In a small vacuum fan, air leaves the impeller's edge spinning and must rise past the motor. One piece should hold the motor and straighten that air. Datum: fan axis, z upward.

- Housing halves: bowl flange at z = 33 below, cover flange at z = 35 above, both with 91 mm bores. They are screwed together by 2.9 mm screws at radius 52.5, at ±40° and ±140°.
- Motor: stands on z = 35; can 35.8 mm, nose 13 mm, M3 threads at x = ±12.5, four 4 mm vents at radius 10, at ±45° and ±135°, that blow downward. 165 g, 0.03 N m, about 10 W of heat.
- Impeller: 80 mm across, eye 28.6 mm, top at z = 31.1, but only 29.7 between its hub and its back vanes (radii 4.8 to 17); up to 18,000 rpm, anticlockwise from above.
- Room above z = 35 is free round the motor.
- The axis may lie level, so the motor hangs from its end.

60,000 a year.

The piece sits between a hot motor and a fast impeller, so it must stay stiff when warm: glass-filled nylon, injection moulded.

A 2 mm plate fills the space between the two flanges and carries the motor on two screws. Their heads, 2.4 mm high, reach down to z = 30.6 between the impeller's hub and back vanes, 0.9 mm clear of it. The screws also hold the motor when the axis lies level: its 1.6 N, about 25 mm out, make only 0.04 N m. A collar 5 mm high stands 0.2 mm clear of the can and stiffens the plate. Four holes match the motor's vents, so cooling air gets out.

Air rises through a ring-shaped gap between radii 39 and 43.8 mm. That is 1,250 mm² before the vanes' feet, against 640 mm² in the impeller's eye, so it doesn't choke. Twelve curved vanes, 7 mm high and 1.2 mm thick, bridge the gap. They start along the anticlockwise swirl and turn the air inward over the plate.

Short rims below and above enter both bores with 0.45 mm of play all round and lead the halves together. The housing's screws, with 0.15 mm of play in their 3.2 mm holes, centre it. The vanes stand upright with 1° of draft, so the mould needs no slide.

The model, in FreeCAD:

```python
"""Diffuser. Carries the motor; its vanes take the swirl out of the air that rises past the impeller, and its vents let the motor's cooling air out."""

import math
import FreeCAD as App
import Part
from FreeCAD import Vector

THIN = 1.5
RIB = 1.2
DRAFT = 0.5
CLEAR_D = 3.2
LEAD_IN = 0.4  # chamfer at the mouths of seats and bores
FAN_R = 47
FAN_FLANGE_R = 49
DIFFUSER_Z = 33
COVER_Z = 35
EAR_R, EAR_ANGLE, EAR_D = 52.5, 40, 9.6
VENT_R = 10
VENT_D = 4
VENTS = [(sx * VENT_R / math.sqrt(2), sy * VENT_R / math.sqrt(2)) for sx in (-1, 1) for sy in (-1, 1)]
VANES, VANE_H, PLATE_R, VANE = 12, 7, 40.5, [(25, 38), (36, 23), (FAN_R - 2.8, 0)]
FAN_MOTOR_D = 35.8
FAN_NOSE = 13
FAN_SCREW_X = 12.5
Z_AXIS = Vector(0, 0, 1)


def polar(r, angle):
    return r * math.cos(math.radians(angle)), r * math.sin(math.radians(angle))


def disc(d, z0, z1, draft=DRAFT, spot=(0, 0)):
    """A round solid from z0, where it has its size, to z1; it narrows on the way."""
    height = abs(z1 - z0)
    base, way = Vector(spot[0], spot[1], z0), Vector(0, 0, z1 - z0)
    if draft == 0:
        return Part.makeCylinder(d / 2, height, base, way)
    return Part.makeCone(d / 2, d / 2 - height * math.tan(math.radians(draft)), height, base, way)


def lead_in(d, z, way, size=LEAD_IN):
    """Chamfers the mouth, at z, of a bore that runs up (way 1) or down (way -1)."""
    return disc(d + 2 * size, z, z + way * size, 45)


def turned(shape, angle):
    return shape.rotated(Vector(0, 0, 0), Z_AXIS, angle)


EAR_ANGLES = (EAR_ANGLE, 180 - EAR_ANGLE, 180 + EAR_ANGLE, -EAR_ANGLE)
FAN_EARS = [polar(EAR_R, angle) for angle in EAR_ANGLES]


def flange_ear():
    """An ear on the x axis, with a round outer end."""
    r, x0, z = EAR_D / 2, 0.8 * EAR_R, DIFFUSER_Z
    a, b = Vector(x0, -r, z), Vector(EAR_R, -r, z)
    c, d = Vector(EAR_R, r, z), Vector(x0, r, z)
    outline = Part.Wire([
        Part.LineSegment(a, b).toShape(),
        Part.Arc(b, Vector(EAR_R + r, 0, z), c).toShape(),
        Part.LineSegment(c, d).toShape(),
        Part.LineSegment(d, a).toShape(),
    ])
    return Part.Face(outline).extrude(Vector(0, 0, COVER_Z - DIFFUSER_Z))


def curved_blade(points, thickness, z):
    """The outline of a blade of even thickness along a clockwise arc through three points, each a radius and an angle."""
    a, b, c = [Vector(*polar(*point), z) for point in points]
    middle = Part.Circle(a, b, c).Center
    da, db, dc = [(p - middle).normalize() * (thickness / 2) for p in (a, b, c)]
    return Part.Wire([
        Part.Arc(a + da, b + db, c + dc).toShape(),
        Part.Arc(c + dc, c + dc.cross(Z_AXIS), c - dc).toShape(),
        Part.Arc(c - dc, b - db, a - da).toShape(),
        Part.Arc(a - da, a - da.cross(Z_AXIS), a + da).toShape(),
    ])


# flange and spigot
diffuser = disc(2 * FAN_FLANGE_R, DIFFUSER_Z, COVER_Z, 0)
diffuser = diffuser.multiFuse(
    [turned(flange_ear(), angle) for angle in EAR_ANGLES]
    + [disc(2 * (FAN_R - THIN - 0.45), DIFFUSER_Z - 1.5, COVER_Z + 1.5, 0)]
).removeSplitter()
for z0, z1 in ((DIFFUSER_Z, DIFFUSER_Z - 1.5), (DIFFUSER_Z, COVER_Z + 1.5)):
    diffuser = diffuser.cut(disc(2 * (FAN_R - 3.2), z0, z1, -1))

# plate and the webs under the vanes
web = Part.Face(curved_blade(VANE, RIB + 0.6, DIFFUSER_Z)).extrude(Vector(0, 0, COVER_Z - DIFFUSER_Z))
plate = disc(2 * (PLATE_R - 1.5), DIFFUSER_Z, COVER_Z, 0)
diffuser = diffuser.multiFuse(
    [plate] + [turned(web, 360 * k / VANES) for k in range(VANES)]
).removeSplitter()

# vanes and motor seat
vane_top = RIB - 2 * VANE_H * math.tan(math.radians(1))
vane = Part.makeLoft(
    [curved_blade(VANE, RIB, COVER_Z), curved_blade(VANE, vane_top, COVER_Z + VANE_H)], True, True
)
diffuser = diffuser.multiFuse(
    [turned(vane, 360 * k / VANES) for k in range(VANES)]
    + [disc(FAN_MOTOR_D + 3.4, COVER_Z, COVER_Z + 5)]
).removeSplitter()

# bores, vents and screw holes
cutters = [
    disc(FAN_MOTOR_D + 0.5, COVER_Z + 5, COVER_Z),
    lead_in(FAN_MOTOR_D + 0.5, COVER_Z + 5, -1),
    disc(FAN_NOSE + 0.1, DIFFUSER_Z, COVER_Z, 0),
    lead_in(FAN_NOSE + 0.1, COVER_Z, -1),
]
cutters += [disc(VENT_D, DIFFUSER_Z, COVER_Z, 0, spot) for spot in VENTS]
cutters += [
    disc(CLEAR_D, DIFFUSER_Z, COVER_Z, 0, spot)
    for spot in [*FAN_EARS, (FAN_SCREW_X, 0), (-FAN_SCREW_X, 0)]
]
for cutter in cutters:
    diffuser = diffuser.cut(cutter)

result = diffuser.removeSplitter()
Part.show(result)
```
